Water that enters the front of a car-charging plug must not creep back along its five contacts to the crimps, and resin poured over the crimps must not run forward. This seal sits between.

Datum: centre of the nose flange's front, z forward. The pocket opens backward at z -10.5 and its floor is at z -3.5. It is 34 mm square with 11 mm corners. From each side a lug 6 mm wide, at y 1, reaches in to 12.5 mm from the centre. A flat plate closes the pocket.

Round contacts are pushed through from behind: 7.5 mm at (±7.85, 6.8), 6.5 at (0, -10.6) and 4.5 at (±10.65, -5.6). The floor's bores round them are up to 0.5 mm larger.

The contacts may reach 105 °C, and winter -30. 30,000 a year.

Five leaks round the contacts and one round the edge have to close at once, from -30 to 105 °C. Silicone stays soft over that range, and compression moulding suits the block.

The holes are 87% of each contact's diameter, so they grip all round. Small cones at the back lead the contacts in.

At the edge, the body stays 0.8 mm clear of the pocket. Only a rib 1.5 mm high at the back is oversize, by 0.75 mm a side, which keeps the push needed to fit it low. A slope in front of the rib eases it in.

Rubber that filled the pocket would have nowhere to go when hot. The body is therefore only 5 mm thick in the 7 mm pocket. Round each contact a sleeve, 10.3, 9.4 or 7.1 mm across, runs on to the floor and supports the seal as the contact is pushed through. The seal can swell into the room between the sleeves.

The part in CadQuery (millimetres):

```python
"""Wire seal."""

import math
import cadquery as cq

FLANGE_T = 3.5
SPIGOT = 38
SPIGOT_R = 13
SPIGOT_L = 7
SLEEVE_H = 2  # the wire seal stands on a sleeve round each contact, and fills 80% of its pocket
RETAINER_Z, RETAINER_SCREWS = -FLANGE_T - SPIGOT_L, [(-15.5, 1), (15.5, 1)]
SOCKETS = {"Power": dict(at=[(-7.85, 6.8), (7.85, 6.8)], tube=10.3, body=7.5),
           "Earth": dict(at=[(0, -10.6)], tube=9.4, body=6.5),
           "Signal": dict(at=[(-10.65, -5.6), (10.65, -5.6)], tube=7.1, body=4.5)}


def level(z):
    return cq.Workplane("XY", origin=(0, 0, z))


def seal_outline(grow=0):
    return (
        cq.Sketch()
        .rect(SPIGOT - 4 + 2 * grow, SPIGOT - 4 + 2 * grow)
        .vertices()
        .fillet(SPIGOT_R - 2 + grow)
        .reset()
        .push([(1.2 * x, y) for x, y in RETAINER_SCREWS])
        .slot(0.4 * RETAINER_SCREWS[1][0], 6 - 2 * grow, mode="s")
        .reset()
    )


seal = level(RETAINER_Z).placeSketch(seal_outline(-0.8)).extrude(SPIGOT_L - SLEEVE_H)
rib = level(RETAINER_Z).placeSketch(seal_outline(0.75)).extrude(1.5)  # sealing rib

# the rib and the holes have lead-ins
lead_in = (
    level(RETAINER_Z + 1.5)
    .placeSketch(seal_outline(0.75), seal_outline(-0.8).moved(cq.Location(cq.Vector(0, 0, 1.5))))
    .loft(ruled=True)
)
seal = seal.union(rib).union(lead_in)

underside = cq.Workplane(cq.Plane(origin=(0, 0, RETAINER_Z), xDir=(1, 0, 0), normal=(0, 0, -1)))
for s in SOCKETS.values():
    seal = seal.union(level(RETAINER_Z).pushPoints(s["at"]).circle(s["tube"] / 2).extrude(SPIGOT_L))
    bore = 0.87 * s["body"]
    seal = (
        seal.copyWorkplane(underside)
        .pushPoints([(x, -y) for x, y in s["at"]])  # y runs backwards seen from below
        .cskHole(bore, bore + 2 * 0.6 * math.tan(math.radians(35)), 70)
    )

result = seal
```
